Please design the turning housing of a wheel hub motor. It joins two covers, each with a bearing on a common fixed axle, and keeps water out. Take z = 0 at the inner cover's face, outward positive.

The inner cover has a 113.94 mm spigot, 6 mm long with an O-ring, and six M4 screws on a 126 mm circle that reach 6.3 mm past its face. The outer cover bears at z = 101. It has a 99.94 mm spigot with an O-ring at z = 94.5, and six M3 screws on a 109 mm circle that reach 7.3 mm in.

The wheel slides on from outside and centres on this part with a 118.3 mm bore, from z = 13 to 109; the screw heads on its inner face, on a 128 mm circle, reach to z = 10.8. Inside, a 105 mm rotor turns between z = 22 and 56.5, and three planet gears reach 112 mm across between z = 68 and 76. Wheel loads bend the housing with about 40 N·m; drive torque bypasses it. Floors are wet. 240 a year.

Bending hardly matters here: on a tube of 118 mm outside and 114 mm inside, 40 N·m is only 2 MPa. Fits and screw threads decide the shape.

The outside is 118 mm, a free slide in the wheel. The 114 mm bore takes the inner cover's spigot and leaves 4.5 mm round the rotor and 1 mm round the planet gears. That makes a 2 mm wall, too thin for screws, so both ends grow thicker. At the inner end a flange of 136 mm, 10 mm thick, takes the M4 threads and stops 3 mm short of the wheel's face and 0.8 mm short of its screw heads. At the outer end the wall grows inward instead, because the wheel has to pass. This neck has a 100 mm bore, is 13 mm long, and holds M3 threads 9 mm deep in the middle of its 9 mm wall.

It is turned from thick 6061 tube. Both spigot bores are cut in one chucking, so the two bearings line up. Their 1 mm chamfers lead the O-rings in.

The model, in build123d:

```python
"""Casing."""

from functools import cache
from math import cos, radians, sin
from build123d import *

PITCH = {3: 0.5, 4: 0.7, 5: 0.8, 6: 1, 8: 1.25, 10: 1.5}
BREAK = 0.5
CASING_D = 118
CASING_BORE = 114
CASING_NECK = 100
CASING_NECK_L = 13
CASING_L = 101
FLANGE_D, FLANGE_T, FLANGE_PCD, COVER_BOLTS = 136, 10, 126, 6
CAP_PCD = 109
CAP_TAP = 9
SHEET = 3


def polar(r, angle):
    return r * cos(radians(angle)), r * sin(radians(angle))


def circle_of(pcd, count, start=0):
    return [polar(pcd / 2, start + 360 * k / count) for k in range(count)]


def outline(*corners, on=Plane.XY):
    """A polygon; a third number rounds its corner."""
    with BuildSketch() as sketch:
        Polygon(*(c[:2] for c in corners), align=None)
        for x, y, r in (c for c in corners if len(c) > 2):
            fillet(sketch.vertices().sort_by_distance((x, y, 0))[0], r)
    face = sketch.sketch.face()
    return on * (face if face.normal_at().Z > 0 else -face)


def half_section(*corners):
    """The section of a turned piece through corners (diameter, z); a third number chamfers its corner."""
    ring, points = [Vector(c[0] / 2, c[1]) for c in corners], []
    for k, (here, corner) in enumerate(zip(ring, corners)):
        sides = ring[k - 1], ring[(k + 1) % len(ring)]
        points += [here + (side - here).normalized() * corner[2] for side in sides] if len(corner) > 2 else [here]
    return outline(*((p.X, p.Y) for p in points), on=Plane.XZ)


def pilot_depth(d, depth):
    return depth + 3 * PITCH[d]


@cache
def tapped(d, depth):
    """A blind tapped hole down from z = 0, with its pilot hole and drill point."""
    pilot, floor = d - PITCH[d], -pilot_depth(d, depth)
    with BuildPart() as hole:
        revolve(half_section((0, 0), (d, 0), (d, -depth), (pilot, -depth), (pilot, floor), (0, floor - 0.3 * pilot)), Axis.Z)
    return hole.part


def drill(d, places, on=Plane.XY, depth=2 * SHEET):
    """Holes through a wall at the plane, in the part that is being built."""
    with Locations(*(on.location * Pos(*p) for p in places)):
        Cylinder(d / 2, 2 * depth, mode=Mode.SUBTRACT)


def tap(d, depth, places, on):
    with Locations(*(on.location * Pos(*p) for p in places)):
        add(tapped(d, depth), mode=Mode.SUBTRACT)


with BuildPart() as casing:
    revolve(half_section((CASING_BORE, 0, 1), (FLANGE_D, 0, BREAK), (FLANGE_D, FLANGE_T, BREAK), (CASING_D, FLANGE_T), (CASING_D, CASING_L, BREAK),
                         (CASING_NECK, CASING_L, 1), (CASING_NECK, CASING_L - CASING_NECK_L), (CASING_BORE, CASING_L - CASING_NECK_L)), Axis.Z)
    drill(4, circle_of(FLANGE_PCD, COVER_BOLTS), depth=FLANGE_T)
    tap(3, CAP_TAP, circle_of(CAP_PCD, COVER_BOLTS), Plane.XY.offset(CASING_L))

result = casing.part
```
